Short shaft with a gear on each end, used twice in a robot's wrist, so 400 a year. Measure along it from the wrist's middle plane.

- Bevel gear: bore 15, from 19 to 40, then a 1 mm shim pack.
- Ball bearings, 17 bore: 41 to 51 and 95 to 105. Their inner rings turn with the shaft.
- Another 1 mm shim pack, then a spur gear: bore 15, from 106 to 127.

Both gears have keyways 5 mm wide and 2.3 deep, and both must come off again to change the shims. Washers of 18 × 2 mm fit into their outer faces.

The worse of the two shafts carries 14.6 N m at peak, both ways, at up to 1,770 rpm; the other carries less, at up to 2,200 rpm. The bevel gear pushes sideways with 700 N at 21 and the spur gear with 490 N at 121. It all runs in grease.

Torque reverses and the bevel gear overhangs its bearing, so the shaft is turned from 42CrMo4 bar that is bought tempered. It needs no hardening afterwards, since nothing rubs on it.

The middle is 21 mm across between 51 and 95, and its ends are the shoulders for the two bearings. The journals are 17.005 mm for a light press. Outside them the shaft drops to 14.97 mm, so each gear slides on over its shim.

Keys of 5 × 18 mm carry the torque, in seats 3 mm deep. The weakest place is the end of the bevel gear's key seat, at 39: 700 N × 18 mm on a core of about 12 mm gives some 75 N/mm² of bending, and the 14.6 N m add some 43 N/mm² of twist. Together they count as about 105 N/mm², which this steel bears in reversal, even if the seat's notch doubles it.

The shaft runs from 20 to 126, so it ends 1 mm inside each gear. An M5 screw in each end therefore clamps gear, shim and bearing ring through the washer. The ring may be up to 0.12 mm narrower than its 10 mm, and on a journal of 10 mm the shim could then stop on the journal's end and leave the ring unclamped. So each journal is 9.5 mm long, and its outer end, at 41.5 or 104.5, lies 0.5 mm inside the ring. That still leaves 0.18 mm if the ring is 0.12 mm narrow and the journal is turned 0.2 mm too long.

The part in build123d (millimetres):

```python
"""Cross shaft."""

from types import SimpleNamespace as Sizes
from typing import NamedTuple
from build123d import *

EDGE = 0.5
PLAY = 0.03
TIGHT = 0.02
PITCH = {3: 0.5, 4: 0.7, 5: 0.8, 6: 1, 8: 1.25, 10: 1.5, 12: 1.75, 16: 2}


class Screw(NamedTuple):
    """A cap screw, and the thickness that it passes before its thread begins."""
    d: int
    length: int
    grip: float

    @property
    def thread(self):
        return self.length - self.grip + 2 * PITCH[self.d]


class Bearing(NamedTuple):
    name: str
    bore: int
    outside: int
    width: int

    @property
    def journal(self):
        """Within k5 to m5."""
        return round(self.bore * 1.0003, 3)

    @property
    def seat(self):
        """Within M6 to N6."""
        return round(self.outside * 0.9998, 3)

    @property
    def sliding_seat(self):
        """Within H7: the outer ring slides in, so that no press goes through the balls."""
        return self.outside + 0.015


class Key(NamedTuple):
    """DIN 6885 A, with round ends; seat is its depth in the shaft, way its depth in the hub."""
    width: int
    length: int
    seat: float
    way: float

    @property
    def high(self):
        return round(self.seat + self.way - 0.3)


class Gear(NamedTuple):
    module: float
    teeth: int
    width: int

    @property
    def radius(self):
        return self.module * self.teeth / 2

    @property
    def outside(self):
        return self.module * (self.teeth + 2)


CROSS_BEARING = Bearing("6003", 17, 35, 10)
SHIM = 1
SMALL_MITRE = Sizes(gear=Gear(2, 24, 9), back=40, front=19, bore=15, hub=30, collar=(24, 5), nest=24, shim=21, key=Key(5, 18, 3, 2.3), key_at=30)
END_SCREW = Screw(5, 12, 3)
CROSS_BEARING_Y, CROSS_SHAFT_D, CROSS_SHAFT_END = (SMALL_MITRE.back + SHIM, 95), 21, 126
# Each journal ends that far inside its bearing's ring, so that the shim clamps the ring
JOURNAL_SHORT = 0.5


def facing(way, x=0, y=0, z=0):
    """A place on a face that looks along an axis."""
    normal = [(1 if way[0] == "+" else -1) * (way[1] == axis) for axis in "XYZ"]
    return Location(Plane((x, y, z), (0, 0, 1) if way[1] == "X" else (1, 0, 0), normal))


ORIGIN = Location()


def slab(sketch, start, end):
    return Pos(0, 0, start) * Solid.extrude(sketch.faces()[0], (0, 0, end - start))


def spun(points, radius=0):
    """A body of revolution about Z through (radius, z); corners off the axis may be rounded."""
    with BuildPart() as body:
        with BuildSketch(Plane.XZ) as section:
            Polygon(*points, align=None)
            if radius:
                fillet([corner for corner in section.vertices() if corner.X > 0], radius)
        revolve(axis=Axis.Z)
    return body.part


FEATURES = []


def note(kind, spots, **sizes):
    FEATURES.extend(Sizes(kind=kind, at=spot, **sizes) for spot in spots)


def sink(spots, cutter):
    with Locations(*spots):
        add(cutter, mode=Mode.SUBTRACT)


def point_of(d):
    return 0.3 * d


def tapped(spots, screw, through=0):
    """Threads for a screw: blind, or on a hole that goes through a wall of that thickness."""
    pitch = PITCH[screw.d]
    core = round(screw.d - pitch + 0.01, 1)
    thread = through + 2 * pitch if through and screw.thread > through - 4 * pitch else screw.thread
    depth = max(thread + 2 * pitch, through + 1)
    note("tap", spots, d=screw.d, core=core, thread=thread, depth=depth)
    sink(spots, spun([(0, 1), (0, -depth - point_of(core)), (core / 2, -depth), (core / 2, -thread), (screw.d / 2, -thread), (screw.d / 2, 1)]))


def turned(start, outside, inside=()):
    """A turned body from z = start, in steps of (diameter, end) outside and inside; outer corners are chamfered."""
    def side(steps):
        ends = [start, *(end for _, end in steps)]
        return [(d / 2, z) for (d, _), pair in zip(steps, zip(ends, ends[1:])) for z in pair]

    corners = side(outside) + side(inside or [(0, outside[-1][1])])[::-1]
    points = []
    for before, corner, after in zip(corners[-1:] + corners, corners, corners[1:] + corners[:1]):
        into, out = Vector(corner) - Vector(before), Vector(after) - Vector(corner)
        if corner[0] > 0 and into.cross(out).Z > 0 and min(into.length, out.length) > 2 * EDGE:
            points += [tuple(Vector(corner) + way.normalized() * EDGE)[:2] for way in (-into, out)]
        else:
            points.append(corner)
    note("turn", [ORIGIN], points=points)
    add(spun(points))


def key_shape(key, start, end):
    """A key's outline along Z, between two radii on the +X side."""
    with BuildSketch() as sketch:
        SlotOverall(key.length, key.width)
    return facing("+X") * slab(sketch.sketch, start, end)


def key_seat(key, d, z):
    key = key._replace(width=key.width - TIGHT)
    note("key seat", [facing("+X", d / 2, z=z)], key=key)
    sink([Pos(0, 0, z)], key_shape(key, d / 2 - key.seat, d))


CLIP_Y = CROSS_BEARING_Y[1] + CROSS_BEARING.width
CROSS_KEY_Y = (SMALL_MITRE.key_at, CLIP_Y + 11)

mitre, bearing = SMALL_MITRE, CROSS_BEARING
inner, outer = CROSS_BEARING_Y
with BuildPart() as shaft:
    turned(mitre.front + 1, [(mitre.bore - PLAY, inner + JOURNAL_SHORT), (bearing.journal, inner + bearing.width), (CROSS_SHAFT_D, outer), (bearing.journal, CLIP_Y - JOURNAL_SHORT), (mitre.bore - PLAY, CROSS_SHAFT_END)])
    for y in CROSS_KEY_Y:
        key_seat(mitre.key, mitre.bore, y)
    tapped([facing("-Z", z=mitre.front + 1), facing("+Z", z=CROSS_SHAFT_END)], END_SCREW)

result = shaft.part
```
